The back of a reception robot's torso comes off for service and carries the switches. Measure from the floor and the robot's axis.

- Fix with M4 screws from outside to frame flanges 60 mm behind the axis: x ±72 at heights 372, 570 and 665, and x 0 at 849. Frame heights may be 1 mm off either way.
- On the middle line, hold a 22 mm stop switch at 625, a 19 mm power switch at 560 and a 22 mm push switch at 780. Their nuts are up to 27 mm across flats.
- Stand on the base shell at 203 mm, over locating lugs inside the rim; meet the front shell in the plane through the axis.
- Clear 80 mm shoulder hubs at 800 and a 77 mm neck.
- Let out warm air. Inside the rim the base has a gutter 104 mm wide and 52 high, which must drain outward.
- Take trim panels that reach 2 mm below the styled surface. Their 6.2 mm bosses, screwed from inside, end 90 mm behind the axis at x ±48, height 432; 89 mm at x ±48, height 712; and 75 mm at x ±80, height 830.
- Flame-retardant to IEC 62368-1; 1,000 a year.

Service decides the fastening: all seven screws are reached from behind, down 10 mm wells with 2 mm floors. The holes in those floors are upright slots, 4.5 mm wide and 6.5 long, so the shell still sits on the base when the frame is 1 mm high or low.

It is moulded in flame-retardant ABS, 3 mm thick and 2.2 mm under the trim. Each switch needs a flat wall for its nut, which the curved back doesn't offer, so three round pads 36 mm across are sunk into the skin.

Eleven slits of 34 x 3 mm give about 1,100 mm² for air. They span 93 mm and end at 246 mm, inside the gutter's width and below its top at 255, so what enters lands in the gutter. Two notches in the lower rim let it out.

The trim lies in recesses 2.2 mm deep. Ribs along the seam reach into the front shell and hold the two edges flush.

The shoulder openings are 84 mm, which leaves the hubs 2 mm all round. The hubs ride on the frame, but the shell stands on the base. At 82 mm the gap would be 1 mm, and a frame 1 mm high or low would use all of it, so that the hubs could rub as the arms swing; at 84 mm, 1 mm is left. The front shell has the other half of each opening, and the trim lies round it: their designers are asked to open both to 84 mm likewise.

CAD program (CadQuery, mm):

```python
"""Rear shell."""

import math
import cadquery as cq

X, Y = cq.Vector(1, 0, 0), cq.Vector(0, 1, 0)
SIDES = (1, -1)  # the robot's left is +x
THROUGH = 500
CLEAR = {3: 3.4, 4: 4.5, 5: 5.5, 6: 6.6, 8: 9}  # ISO 273 medium
WALL = 3
DRAFT, BOSS_DRAFT = 1.5, 0.6
SEAM = 0.15  # each rim stands back from the parting by this
FIT = 0.3
RIB = 1.6
WELL_WALL, WELL_FLOOR = 1.6, 2
WELL_BORE = {3: 6.6, 4: 10}  # by screw size
FLOAT = 2  # the body shells' screws stand in upright slots, this much longer than wide
BODY_ROWS = [(45, 230, 230, 230, 2.2), (100, 227, 227, 227, 2.2), (156, 219, 218, 218, 2.2), (205, 208, 206, 205, 2.2), (254, 191, 187, 183, 2.2),
             (312, 162, 160, 150, 2.2), (371, 135, 135, 121, 2.2), (429, 122, 123, 108, 2.25), (500, 118, 120, 104, 2.35), (575, 122, 121, 104, 2.45),
             (650, 131, 121, 104, 2.55), (720, 142, 117, 103, 2.7), (780, 153, 111, 100, 2.8), (825, 159, 104, 94, 2.85), (855, 159, 97, 87, 2.85),
             (880, 151, 86, 77, 2.8), (901, 133, 71, 64, 2.7), (916, 103, 55, 51, 2.5), (924, 70, 45, 44, 2.3), (930, 46, 39, 39, 2.1), (936, 32, 32, 32, 2)]
BACK_FULLNESS_SHARE = 0.5  # the back grows fuller toward the shoulders by this share of the front
BASE_R, BASE_FULLNESS = BODY_ROWS[0][1], BODY_ROWS[0][4]
SLOT_Z = 203
RECESS = 2.2
RECESS_FLOOR = 2.2
COLLAR_EDGE = [(0, 836), (17, 838), (32, 846), (43, 857), (52, 873), (60, 898), (65, 922), (68, 945)]
CHEST_EDGE = [(0, 676), (34, 680), (57, 690), (73, 706), (87, 730), (100, 761), (118, 821), (135, 890), (147, 945)]
BACK_BIB_EDGE = [(0, 468), (25, 470), (48, 480), (68, 500), (81, 521), (96, 560),
                 (106, 600), (120, 678), (132, 760), (145, 853)]  # leaves the band its width beside the shoulder
BACK_BAND_EDGE = [(0, 382), (33, 386), (56, 396), (76, 411), (89, 430), (97, 452), (101, 473), (103, 497)]  # clear of the flank, so that it ends in no feather edge
NECK_D, HUB_D, MOVING_GAP = 77, 80, 1
SHOULDER_Z = 800
STOP_Z, POWER_Z, SWITCH_PAD_Y, SWITCH_PAD_D = 625, 560, 103, 36
RELEASE_Z, RELEASE_PAD_Y = 780, 95  # the wheels' release button, under the hand that pushes
STOP_HOLE, POWER_HOLE = 22.3, 19.2  # IEC 60947-5-1 22 mm; 19 mm push button
VENT_Z, VENT, VENT_PITCH, VENTS = 229, (34, 3), 9, 11  # within the gutter's width, and below its top
DRAIN, DRAIN_PITCH = (14, 5), 54  # two notches in the rear shell's rim empty the gutter
CHEST_SCREWS, BAND_SCREWS = [(48, 712, -104, 89), (80, 830, -87, 75)], [(48, 432, -105, 90)]  # x, z, y in front and behind
SEAM_RIBS, SEAM_RIB_STAGGER = (235, 325, 425, 872), 5
UPRIGHT_Y = 35
UPRIGHT_W = 50
UPRIGHT_BACK = UPRIGHT_Y + UPRIGHT_W / 2
FLANGE_HOLE_X, FLANGE_HOLES = 72, (372, 570, 665)
BRIDGE_TAB_Z = 849
REAR_SCREWS = [(s * FLANGE_HOLE_X, UPRIGHT_BACK, z) for z in FLANGE_HOLES for s in SIDES] + [(0, UPRIGHT_BACK, BRIDGE_TAB_Z)]


def faired(rows, gaps):
    """A curve of even curvature through rows that lie these gaps apart: gives the row at any distance, and the rows' own distances."""
    rates = [[(q - p) / h for p, q in zip(a, b)] for a, b, h in zip(rows, rows[1:], gaps)]
    slopes = [*rates, rates[-1]]
    for _ in range(30):
        for k in range(len(rows)):
            near = [(j, min(j, k)) for j in (k - 1, k + 1) if 0 <= j < len(rows)]
            slopes[k] = [sum((3 * rates[g][i] - slopes[j][i]) / gaps[g] for j, g in near) / sum(2 / gaps[g] for _, g in near) for i in range(len(rows[0]))]
    run = [0]
    for gap in gaps:
        run.append(run[-1] + gap)

    def row(s):
        k = min(sum(start <= s for start in run), len(gaps)) - 1
        h, t = gaps[k], (s - run[k]) / gaps[k]
        return [(1 + 2 * t) * (1 - t) ** 2 * a + t * (1 - t) ** 2 * h * p + t * t * (3 - 2 * t) * b + t * t * (t - 1) * h * q
                for a, b, p, q in zip(rows[k], rows[k + 1], slopes[k], slopes[k + 1])] if k >= 0 else first(s)

    def first(s):
        h, t = gaps[0], s / gaps[0]
        return [(1 + 2 * t) * (1 - t) ** 2 * a + t * (1 - t) ** 2 * h * p + t * t * (3 - 2 * t) * b + t * t * (t - 1) * h * q
                for a, b, p, q in zip(rows[0], rows[1], slopes[0], slopes[1])]
    return row, run


def body_skin(depth=0, around=20):
    """A loft along z through the body's rows, this depth under their surface, with draft at the parting y = 0."""
    rows = [(z, a, front, back, n, BASE_FULLNESS + (n - BASE_FULLNESS) * BACK_FULLNESS_SHARE) for z, a, front, back, n in BODY_ROWS]
    row, run = faired(rows, [math.hypot(b[0] - a[0], b[1] - a[1]) for a, b in zip(rows, rows[1:])])

    def point(s, turn, side):
        z, half_width, *halves = row(s)
        size, n = halves[side > 0::2]
        r = side * (abs(math.cos(turn)) ** n + abs(math.sin(turn)) ** n) ** (-1 / n)
        return cq.Vector(half_width * r * math.cos(turn), size * r * math.sin(turn), z)

    def sunk(s, turn, side):
        p = point(s, turn, side)
        out = (point(s, turn + 0.001, side) - point(s, turn - 0.001, side)).cross(point(s + 0.1, turn, side) - point(s - 0.1, turn, side))
        return p - out.normalized() * (depth + taper(abs(p.y)) * math.exp(-abs(p.y) / 30))

    sections = []
    for s in sorted([*run, *((a + b) / 2 for a, b in zip(run, run[1:]))]):
        halves = [[sunk(s, math.pi * k / around, side) for k in range(around + 1)] for side in SIDES]
        halves[1][0], halves[1][-1] = halves[0][-1], halves[0][0]
        if s in (0, run[-1]):
            halves = [[cq.Vector(p.x, p.y, halves[0][0].z) for p in half] for half in halves]
        sections.append(cq.Wire.assembleEdges([cq.Edge.makeSpline(half, parameters=list(range(around + 1))) for half in halves]))
    return cq.Solid.makeLoft(sections)


def on_skin(skin, start, way):
    """Where a line from inside leaves the skin."""
    start = cq.Vector(start)
    line = cq.Edge.makeLine(start, start + way * THROUGH)
    return max((v.Center() for v in line.intersect(skin).Vertices()), key=way.dot)


def taper(length, angle=DRAFT):
    return length * math.tan(math.radians(angle))


def block(y, z):
    """A box between these limits."""
    return cq.Solid.makeBox(2 * THROUGH, y[1] - y[0], z[1] - z[0], cq.Vector(-THROUGH, y[0], z[0]))


def peg(at, d, length, draft=0.0):
    """A pin from a point toward the rear; with draft it grows on its way."""
    at = cq.Vector(at)
    if draft:
        return cq.Solid.makeCone(d / 2, d / 2 + taper(length, draft), length, at, Y)
    return cq.Solid.makeCylinder(d / 2, length, at, Y)


def well(seat, size, length):
    """A sunk screw seat that opens toward the rear: its body, and the bore for the screw's head."""
    return (peg(seat, WELL_BORE[size] + 2 * WELL_WALL, length, BOSS_DRAFT),
            peg(cq.Vector(seat) + Y * WELL_FLOOR, WELL_BORE[size], length, BOSS_DRAFT))


def u_curve(half, outward, longer):
    """A panel's U-shaped edge from its right half, moved outward, and made longer at its ends."""
    curve = cq.Edge.makeSpline([cq.Vector(-x, 0, z) for x, z in half[:0:-1]] + [cq.Vector(x, 0, z) for x, z in half])
    points = []
    for k in range(41):
        along = curve.tangentAt(k / 40)
        points.append(curve.positionAt(k / 40) + Y.cross(along) * outward + along * {0: -longer, 40: longer}.get(k, 0))
    return cq.Edge.makeSpline(points)


def drawn_through(edges):
    """An outline in the front view, drawn through the back of the body."""
    return cq.Solid.extrudeLinear(cq.Wire.assembleEdges(edges), [], Y * BASE_R).translate(cq.Vector(0, -WALL, 0))


def chest_prism(grow=0.0):
    """The chest panel: between the collar and the bib."""
    upper, lower = u_curve(COLLAR_EDGE, -grow, 0), u_curve(CHEST_EDGE, grow, 0)
    return drawn_through([upper, lower,
                          cq.Edge.makeLine(upper.startPoint(), lower.startPoint()),
                          cq.Edge.makeLine(upper.endPoint(), lower.endPoint())])


def band_prism(grow=0.0):
    """The U band: from its lower edge on it takes in the whole flank, up to the arm's root."""
    upper, lower = u_curve(BACK_BIB_EDGE, -grow, grow), u_curve(BACK_BAND_EDGE, grow, -grow)
    edges = [upper, lower]
    for x, a, b in ((-BASE_R, upper.startPoint(), lower.startPoint()), (BASE_R, upper.endPoint(), lower.endPoint())):
        path = [a, cq.Vector(x, 0, a.z), cq.Vector(x, 0, b.z), b]
        edges += [cq.Edge.makeLine(p, q) for p, q in zip(path, path[1:])]
    return drawn_through(edges)


def seam_ribs(inner_skin):
    """Ribs along the rim whose tips reach into the other shell and keep the seam flush."""
    middle_skin = body_skin(WALL / 2)
    ribs = cq.Workplane()
    for z in SEAM_RIBS:
        z += SEAM_RIB_STAGGER
        rim = on_skin(inner_skin, (0, 1, z), X).x
        root = on_skin(middle_skin, (rim - 6, 0, z), Y).y + 4
        for s in SIDES:
            ribs.add(cq.Workplane("XZ", origin=(s * rim, root, z))
                     .rect(12, RIB + taper(root, BOSS_DRAFT))
                     .extrude(root + 4, taper=BOSS_DRAFT))
    return ribs.combine()


# what stands on the wall, and what is cored
inside, holes = [], []
for seat in REAR_SCREWS:
    body, bore = well(seat, 4, 70)
    inside.append(body)
    holes.append(bore)
for x, z, _, y in CHEST_SCREWS + BAND_SCREWS:
    for s in SIDES:
        seat = cq.Vector(s * x, y - WELL_FLOOR, z)
        body, bore = well(seat, 3, 20)
        inside.append(body)
        holes += [bore, peg(seat - Y, CLEAR[3], WELL_FLOOR + 2)]
for y, z, d in ((SWITCH_PAD_Y, STOP_Z, STOP_HOLE), (SWITCH_PAD_Y, POWER_Z, POWER_HOLE), (RELEASE_PAD_Y, RELEASE_Z, STOP_HOLE)):
    inside.append(peg((0, y - WALL, z), SWITCH_PAD_D + 2 * WALL, 10, DRAFT))
    holes += [peg((0, y, z), SWITCH_PAD_D, 10, DRAFT), peg((0, UPRIGHT_BACK, z), d, BASE_R)]

float_slots = (
    cq.Workplane("XZ", origin=(0, UPRIGHT_BACK, 0))
    .pushPoints([(x, z) for x, _, z in REAR_SCREWS])
    .slot2D(FLOAT + CLEAR[4], CLEAR[4], 90)
    .extrude(WALL, both=True)
)
vents = cq.Workplane("XZ").center(0, VENT_Z).rarray(VENT_PITCH, 1, VENTS, 1).slot2D(*VENT, 90).extrude(-BASE_R)
drains = cq.Workplane("XZ").center(0, SLOT_Z).rarray(DRAIN_PITCH, 1, 2, 1).slot2D(*DRAIN).extrude(-BASE_R)

neck = (
    cq.Workplane("XY", origin=(0, 0, SHOULDER_Z + HUB_D))
    .circle(NECK_D / 2 + MOVING_GAP)
    .extrude(2 * THROUGH - SHOULDER_Z - HUB_D)
)
shoulder_opening = (
    cq.Workplane("YZ", origin=(0, 0, SHOULDER_Z))
    .circle((HUB_D + 2 * MOVING_GAP + FLOAT) / 2)  # the hubs ride on the frame, which may be high or low
    .extrude(BASE_R, both=True)
)

recesses = cq.Workplane(obj=chest_prism()).union(band_prism()).cut(body_skin(RECESS))
floors = cq.Workplane(obj=chest_prism(WALL)).union(band_prism(WALL)).cut(body_skin(RECESS + RECESS_FLOOR))
inner_skin = body_skin(WALL)
ribs = seam_ribs(inner_skin)
room = cq.Workplane(obj=inner_skin).cut(floors).cut(cq.Workplane().add(inside).add(ribs))
tips = ribs.intersect(block((-THROUGH, SEAM), (-THROUGH, 3 * THROUGH))).intersect(body_skin(WALL + FIT))

result = (
    cq.Workplane(obj=body_skin())
    .intersect(block((SEAM, THROUGH), (SLOT_Z, 2 * THROUGH)))
    .cut(recesses)
    .cut(room)
    .union(tips)
    .cut(neck)
    .cut(shoulder_opening)
    .cut(cq.Workplane().add(holes))
    .cut(float_slots)
    .cut(vents)
    .cut(drains)
)
```
